- Closes the open side of a belt case on a small motorised stage, and keeps fingers and dust off the belt.
- Datum: the screw's axis and the case's rim. The rim is 42 mm wide and runs from 19 mm behind the axis to 87.5 mm ahead of it.
- M3 threads, 8 mm deep, in the rim at 12 mm behind the axis, ±18 mm across, and at 84.5 mm ahead, ±14 mm across.
- Pulleys and shafts end at least 2 mm below the rim.
- On one stage it is the top of a moving column at head height for a seated operator, and should be seen easily. Keep it light.
- No load but a knock by hand. Dry room.
- Make 20 a year.

Nothing loads this cap, and it should be light and easy to see. Yellow acetal does that without paint, and twenty a year are milled sooner than a mould is paid for.

The outline follows the case's rim, 106.5 x 42 mm, so no step is left to catch a sleeve. The cap is 15 mm high and hollowed 12 mm deep from below, which leaves a 3 mm roof. The hollow takes out about 28 cm³, some 40 g. It stays 26 mm wide, so that the four screw holes keep solid material round them through the full height.

Those 3.4 mm holes take M3x20 screws, which reach 5 mm into the case. The upper rim has a 0.5 mm chamfer. The hollow side is milled first, and the piece is then turned over for the outer face.

CAD program (CadQuery, mm):

```python
"""Belt cap, as it sits on the case: the screw's axis is z, the rim is z = 0 with the cap above it, and x runs from the screw to the motor."""

import cadquery as cq

EDGE = 0.5
BELT_PITCH = 3
TEETH = 24
CASE_ROOM = 15
BELT_CAP_H, BELT_CAP_ROOM = 15, 12
CLEAR = {3: 3.4, 4: 4.5, 5: 5.5, 6: 6.6, 8: 9}

BELT = 195
CASE_HALF = 21
CASE_BACK = 19
CASE_BEYOND = 26
LID_BOLTS = [(-12, -18), (-12, 18), (84.5, -14), (84.5, 14)]
CENTRES = (BELT - TEETH * BELT_PITCH) / 2


def slab(xs, ys, h, r):
    """A block on z = 0 between two values on each axis, with corners of radius r."""
    return (
        cq.Workplane("XY")
        .center(sum(xs) / 2, sum(ys) / 2)
        .rect(xs[1] - xs[0], ys[1] - ys[0])
        .extrude(h)
        .edges("|Z")
        .fillet(r)
    )


pocket = slab((-CASE_ROOM, CENTRES + CASE_ROOM), (2 - CASE_ROOM, CASE_ROOM - 2), BELT_CAP_ROOM, 5)
holes = cq.Workplane("XY").pushPoints(LID_BOLTS).circle(CLEAR[3] / 2).extrude(BELT_CAP_H)

result = (
    slab((-CASE_BACK, CENTRES + CASE_BEYOND), (-CASE_HALF, CASE_HALF), BELT_CAP_H, 2)
    .faces(">Z")
    .edges()
    .chamfer(EDGE)
    .cut(pocket)
    .cut(holes)
)
```
